Two micro servos, one for the shoulder and one for the elbow, ride in this side plate of a desktop robot arm's upper arm. Taking the shoulder axis as datum, the elbow axis is at x = 70 mm, and an M3 screw at x = 35 ties the plate to its opposite side. Each servo's case is 22.8 × 12.2 mm and lies off-centre: from its output axis it reaches 6.1 mm one way and 16.7 mm the other, with M2 ear holes at 8.6 and 19.2 mm. The ears bear on the inner face and the head passes through. Either servo may point either way along the arm. The shoulder carries 83 N mm with the arm held level and can stall at 180 N mm. Mass counts, since the shoulder lifts it. 3,000 a year, for classrooms.

I turn both servos with their long ends toward each other. The outermost ear holes then lie 8.6 mm beyond the axes instead of 19.2, the plate is only 95 mm long, and the tie screw still has room between the cases.

Laser-cut 3 mm plywood suits it: light, flat and full of openings. The windows are 23.1 × 12.5 mm. The ends have a radius of 11 mm, centred 1.5 mm beyond each axis, which leaves 2.8 mm of wood outside the last ear hole. Between them, hollow arcs narrow the plate to 15.5 mm.

The weakest section is at a window's inner end, where the plate is 17.2 mm high and the strips above and below the opening are 2.3 mm each. At stall the stress there is 180 × 8.6 / 780 = 2 MPa, little for plywood.

The model, in OpenSCAD:

```openscad
// Upper arm servo plate.

$fn = 96;

PLY = 3;
M3_HOLE = 3.2;
M2_HOLE = 2.2;
SERVO_L = 22.8;
SERVO_PITCH = 27.8;
SERVO_NOSE = 6.1;  // from the output's axis to the end where the lead leaves
SERVO_MID = SERVO_NOSE - SERVO_L / 2;
SERVO_WINDOW = [23.1, 12.5];
EAR_HOLES = [for (s = [-1, 1]) [SERVO_MID + s * SERVO_PITCH / 2, 0]];
UPPER_L = 70;
UPPER_R = 11;
UPPER_OVER = 1.5;
UPPER_WAIST = 15.5;
eps = 0.1;

function polar(r, angle) = [r * cos(angle), r * sin(angle)];

// Points of an arc, without its last one.
function arc(centre, r, from, to) =
    [for (i = [0 : $fn - 1]) centre + polar(r, from + (to - from) * i / $fn)];

// Two round ends joined by hollow arcs.
module dog_bone(x0, x1, r, waist) {
    half = (x1 - x0) / 2;
    mid = (x0 + x1) / 2;
    hollow = (pow(half, 2) + pow(waist / 2, 2) - pow(r, 2)) / (2 * r - waist);
    touch = acos(half / (r + hollow));
    polygon(concat(
        arc([x1, 0], r, touch - 180, 180 - touch),
        arc([mid, waist / 2 + hollow], hollow, -touch, touch - 180),
        arc([x0, 0], r, touch, 360 - touch),
        arc([mid, -waist / 2 - hollow], hollow, 180 - touch, touch)
    ));
}

// Window and ear holes of a micro servo.
module servo_seat() {
    translate([SERVO_MID, 0])
        square(SERVO_WINDOW, center = true);
    for (p = EAR_HOLES)
        translate(p)
            circle(d = M2_HOLE);
}

difference() {
    linear_extrude(PLY)
        dog_bone(-UPPER_OVER, UPPER_L + UPPER_OVER, UPPER_R, UPPER_WAIST);
    translate([0, 0, -eps])
        linear_extrude(PLY + 2 * eps) {
            rotate(180)
                servo_seat();
            translate([UPPER_L, 0])
                servo_seat();
            translate([UPPER_L / 2, 0])
                circle(d = M3_HOLE);
        }
}
```
